Front frame of a delivery robot's touch display, which leans back 26°. Datum: centre of the housing's rim plane, x across, y up the screen, z towards the user.

- Housing rim: 266 × 204 mm, corners R50, wall 2.5 mm, at z = 0. The two must meet flush. Behind the rim the housing's sides draw in by 1.3 mm per mm of depth: inside, they are 257.7 mm apart at z = 0 and about 250 mm at z = −3.
- Screen, 330 g: glass 240 × 160 × 1.2 mm, corners R14; display behind it 229 × 149 × 6 mm, with leads from its back.
- Steel frame behind: face at z = −4, M4 threads at (±86, 34) and (±68, −88.5).
- Microphone, 6 mm across, behind (0, −90).
- Load: 200 N push on the screen.
- Service: off and on from the front with the screen in it, by one person. No bare screw heads in view.
- Wiped daily. 800 a year.

One person has to hold frame and screen while fixing them, so the bezel hangs first and is locked afterwards. Keyholes at (±86, 34) drop 8 mm over shoulder screws in the frame. Their floors are 2.9 mm thick under 3 mm shoulders, so they slide without rattling. Two screws below the glass then lock it, sunk in wells that silicone plugs close.

Wells, keyholes and pockets in one piece call for moulding. PC-ABS is tough enough for the thin keyhole floors. The body is 16 mm deep with 2.5 mm walls and 1° of draft.

The glass lies flush in a recess 1.2 mm deep, bonded to a ledge about 5 mm wide. The display sits in a pocket behind it, whose floor has a 150 × 100 mm opening for leads. The wells stand on the steel frame and the keyholes on 0.8 mm washers over it, so a push on the screen goes there. In the middle of the screen, 200 N puts about 72 N on each keyhole.

Four ribs reach 3 mm into the housing and keep the rims flush. A 1.5 mm hole serves the microphone.

CAD program (build123d, mm):

```python
"""Bezel. In the screen's coordinates."""

from build123d import *

BOSS_DRAFT = 1
LOW = (Align.CENTER, Align.CENTER, Align.MIN)
HIGH = (Align.CENTER, Align.CENTER, Align.MAX)
SIDES = (-1, 1)
WELL_D, WELL_BORE, WELL_HOLE, WELL_FLOOR = 14, 9, 5, 3
HEAD_W = 266
HEAD_L = 204
HEAD_R = 50
HEAD_WALL = 2.5
BEZEL_T, BEZEL_EDGE = 16, 3
GLASS, GLASS_R, GLASS_T, LCD, LCD_FLOOR, BEZEL_WINDOW, MIC_AT, MIC_HOLE = (240, 160), 14, 1.2, (229, 149), 8, (150, 100), (0, -90), 1.5
BEZEL_RIB_X, BEZEL_RIB_Y = (123.3, 128.5), 35
FRAME_FACE = -4
BEZEL_SCREWS = [(x * 68, -88.5) for x in SIDES]
BEZEL_HANGERS = [(x * 86, 34) for x in SIDES]
KEYHOLE = (5.9, 9.4)
KEYHOLE_SLIDE = 8
KEYHOLE_WELL = (10.5, 15.5)
KEYHOLE_FLOOR = 2.9
WASHER = (4.3, 9, 0.8)  # ISO 7089 M4
HANGER_Z = FRAME_FACE + WASHER[2]  # a washer seats each shoulder over the threaded hole in the frame


def rounded(width, length, r, z=0):
    with BuildSketch(Plane.XY.offset(z)) as outline:
        RectangleRounded(width, length, r)
    return outline.sketch


def well(top, floor):
    """A cored boss that hangs from top and ends at floor: its solid, and the room for the screw."""
    with BuildPart() as boss:
        with BuildSketch(Plane.XY.offset(floor)):
            Circle(WELL_D / 2)
        extrude(amount=top - floor, taper=-BOSS_DRAFT)
    with BuildPart() as room:
        with BuildSketch(Plane.XY.offset(floor + WELL_FLOOR)):
            Circle(WELL_BORE / 2)
        extrude(amount=top - floor, taper=-BOSS_DRAFT)
        with Locations((0, 0, floor)):
            Cylinder(WELL_HOLE / 2, WELL_FLOOR, align=LOW)
    return boss.part, room.part


def block(width, length, r, low, high, taper):
    with BuildPart() as drafted:
        extrude(rounded(width, length, r, low), high - low, taper=taper)
    return drafted.part


def bezel_rib():
    """Its slanted tip lies 0.3 inside the housing's sloping side, and keeps the two rims flush."""
    inner, outer = BEZEL_RIB_X
    with BuildPart() as rib:
        for rows in (((inner - 0.2, HEAD_W / 2 - 1.5, 1.8, BEZEL_T - 2), (inner, HEAD_W / 2 - 1.5, 1.4, 0)), ((inner, outer, 1.4, 0), (inner + 0.1, outer - 4, 1.3, -3))):
            loft([Pos((a + b) / 2, 0, z) * rounded(b - a, t, 0.3) for a, b, t, z in rows], ruled=True)
    return rib.part


def keyhole_well(width, low, high, taper=-BOSS_DRAFT):
    with BuildPart() as drafted:
        with BuildSketch(Plane.XY.offset(low)):
            with Locations(*((x, y - KEYHOLE_SLIDE / 2) for x, y in BEZEL_HANGERS)):
                SlotCenterToCenter(KEYHOLE_SLIDE, width, rotation=90)
        extrude(amount=high - low, taper=taper)
    return drafted.part


w, step = HEAD_WALL, BEZEL_T - GLASS_T
boss, room = well(BEZEL_T, FRAME_FACE)
with BuildPart() as bezel:
    add(block(HEAD_W, HEAD_L, HEAD_R, 0, BEZEL_T, BOSS_DRAFT))
    fillet(bezel.edges().group_by(Axis.Z)[-1], BEZEL_EDGE)
    add(block(HEAD_W - 2 * w, HEAD_L - 2 * w, HEAD_R - w, 0, BEZEL_T - w, BOSS_DRAFT), mode=Mode.SUBTRACT)
    add(block(GLASS[0] + 2 * w, GLASS[1] + 2 * w, GLASS_R + w, step - w, step, 0))
    add(block(LCD[0] + 1 + 2 * w, LCD[1] + 1 + 2 * w, 2 + w, LCD_FLOOR - w, step, -BOSS_DRAFT))
    add(block(GLASS[0] + 0.6, GLASS[1] + 0.6, GLASS_R + 0.3, step, BEZEL_T, 0), mode=Mode.SUBTRACT)
    add(block(LCD[0] + 1, LCD[1] + 1, 2, LCD_FLOOR, BEZEL_T, -BOSS_DRAFT), mode=Mode.SUBTRACT)
    add(block(*BEZEL_WINDOW, 8, 0, BEZEL_T, 0), mode=Mode.SUBTRACT)
    with Locations(*BEZEL_SCREWS):
        add(boss)
        add(room, mode=Mode.SUBTRACT)
    add(keyhole_well(KEYHOLE_WELL[1], HANGER_Z, LCD_FLOOR))
    add(keyhole_well(KEYHOLE_WELL[0], HANGER_Z + KEYHOLE_FLOOR, BEZEL_T), mode=Mode.SUBTRACT)
    add(keyhole_well(KEYHOLE[0], HANGER_Z, 0), mode=Mode.SUBTRACT)
    with Locations(*((x, y - KEYHOLE_SLIDE) for x, y in BEZEL_HANGERS)):
        Cylinder(KEYHOLE[1] / 2, -FRAME_FACE, align=HIGH, mode=Mode.SUBTRACT)
    with PolarLocations(0, 2):
        with Locations(*((0, s * BEZEL_RIB_Y) for s in SIDES)):
            add(bezel_rib())
    with Locations(MIC_AT):
        Hole(MIC_HOLE / 2)

result = bezel.part
```
